- Pushes a workpiece off a three-finger gripper and onto the chuck's stops.
- Three spring-loaded pins carry it, at 25 mm radius and at 60°, 180° and 300° from the first finger. Each takes an M3 countersunk screw. Together they push with 166 N when a part is held.
- Room: fingers at 0°, 120° and 240°, 33 mm wide; the pads in their tips close to 31.5 mm radius. There is 4 mm between the pins' ends and the workpiece.
- End faces to push: a ring from 26 to 30 mm radius, a nose from 15 to 25 mm radius, and other parts up to 160 mm across.
- If a part slips in the fingers, the robot can press it back with 300 N.
- Coolant and chips. 300 a year.

Small parts must be met inside the fingertips and wide ones between them. So the star has a hub of 60 mm diameter, which clears the closed pads by 1.5 mm, and three arms over the pins that reach 92 mm radius. A 40 mm hole leaves a ring from 20 to 30 mm radius, which meets both the neck and the nose.

The arms are 10 x 4 mm. If a tilted part puts all 300 N on one of them at 80 mm radius, it bends most where its fillet runs out, near 40 mm: 300 x 40 = 12,000 N mm, or about 430 MPa. Soft stainless would stay bent, so it is hard-rolled 301. Fillets of 20 mm lead the arms into the hub.

Laser cutting gives the outline without a tool. The screw holes are drilled and countersunk on the mill afterwards, because their spacing decides whether three pins slide freely together.

CAD program (CadQuery, mm):

```python
"""Ejector star."""

from math import cos, hypot, radians, sin, sqrt
import cadquery as cq

CLEARANCE = {2.5: 2.7, 3: 3.4, 4: 4.5, 5: 5.5, 6: 6.6, 8: 9}
SUNK_HEAD = {2.5: (5.6, 1.5), 3: (6.72, 2), 8: (17.92, 5)}  # ISO 10642: head, key
FLANKS = (60, 180, 300)
STAR_T = 4
STAR_R = 92
STAR_W = 10
STAR_HUB = 60
STAR_FILLET = 20
STAR_HOLE = 40
PIN_R = 25


def turned(place, angle):
    """A place (along, across) in the direction of that angle from the star's centre, as x and y."""
    a = radians(angle)
    return (place[0] * cos(a) - place[1] * sin(a), place[0] * sin(a) + place[1] * cos(a))


def both(place):
    return [place, (place[0], -place[1])]


def thrice(places):
    return [turned(place, angle) for angle in FLANKS for place in places]


PIN_HOLES = thrice([(PIN_R, 0)])


def edges_at(body, places):
    """The upright edges at those places."""
    return body.edges("|Z").filter(
        lambda e: any(hypot(e.Center().x - x, e.Center().y - y) < 0.01 for x, y in places)
    )


# The hub's seam lies inside the first arm
star = cq.Workplane("XY").circle(STAR_HUB / 2).extrude(STAR_T).rotate((0, 0, 0), (0, 0, 1), FLANKS[0])
for angle in FLANKS:
    arm = cq.Workplane("XY").box(STAR_R, STAR_W, STAR_T, centered=(False, True, False))
    star = star.union(arm.rotate((0, 0, 0), (0, 0, 1), angle))

star = edges_at(star, thrice(both((sqrt(STAR_HUB**2 - STAR_W**2) / 2, STAR_W / 2)))).fillet(STAR_FILLET)
star = edges_at(star, thrice(both((STAR_R, STAR_W / 2)))).fillet(1)

star = (
    star.faces(">Z")
    .workplane(origin=(0, 0, STAR_T))
    .hole(STAR_HOLE)
    .pushPoints(PIN_HOLES)
    .cskHole(CLEARANCE[3], SUNK_HEAD[3][0] + 0.4, 90)
)

result = star
```
